- Keeps the inner rings of two angular contact bearings apart on a router spindle's shaft. The bearings stand back to back and are ground as a pair for 70 N of preload, which must be kept.
- Shaft: 25 mm journal, up to 0.004 mm over size, turning at 18,000 rpm.
- Inner rings: 6 mm apart, with flat faces from 26 to 31 mm diameter. A locknut clamps both rings and this piece against a collar.
- Outer rings: kept apart by a standing steel spacer, also 6 mm long, with a 41 mm bore. The two spacers must not touch.
- Cutting force along the shaft: 300 N, either way, on top of the clamping.
- The bearings may warm by 60 K.
- 3,000 spindles a year, one piece in each.

The preload depends on the two spacers being equally long, because any difference adds to or takes from what is ground into the bearings. So this ring is turned from C45 tube, and its end faces are ground together with those of the outer spacer, to the same 6 mm.

Steel also keeps them equal when warm. Aluminium would grow by 6 × 11×10⁻⁶ × 60 = 0.004 mm more than the steel spacer outside it.

The bore is 25.04 mm. It slides over the journal without force, so the locknut's clamping reaches the rings and is not lost in a tight fit.

The outside is 31 mm, which leaves 5 mm to the standing spacer. With 0.5 mm chamfers the end faces run from 26 to 30 mm and bear wholly on the flat of the inner rings. That is 174 mm², so the cutting force adds only 300 / 174 = 1.7 MPa.

The model, in build123d:

```python
"""Inner spacer."""

from build123d import *

EDGE = 0.5  # chamfer on turned edges
SLIP = 0.02  # play on each side of the journal
FRONT_BEARING = (25, 6.35, 47, 12)
FRONT_JOURNAL, _, FRONT_SEAT, FRONT_W = FRONT_BEARING
SPACER_L = 6
INNER_LAND = 30


def half_section(outside, inside):
    """The face between two outlines, each from front to rear, to be revolved about z."""
    with BuildSketch(Plane.XZ) as section:
        Polygon(*[(d / 2, z) for d, z in outside + inside[::-1]], align=None)
    return section.sketch


def bevelled(d, start, end, front=EDGE, rear=EDGE):
    """A round with chamfered ends; negative chamfers open the mouths of a bore."""
    points = [(d - 2 * front, start), (d, start + abs(front)), (d, end - abs(rear)), (d - 2 * rear, end)]
    return list(dict.fromkeys(points))


def sleeve(d, bore, length):
    with BuildPart() as ring:
        revolve(half_section(bevelled(d, 0, length), bevelled(bore, 0, length, -EDGE, -EDGE)), Axis.Z)
    return ring.part


INNER_SPACER = (INNER_LAND + 1, FRONT_JOURNAL + 2 * SLIP, SPACER_L)

result = sleeve(*INNER_SPACER)
```
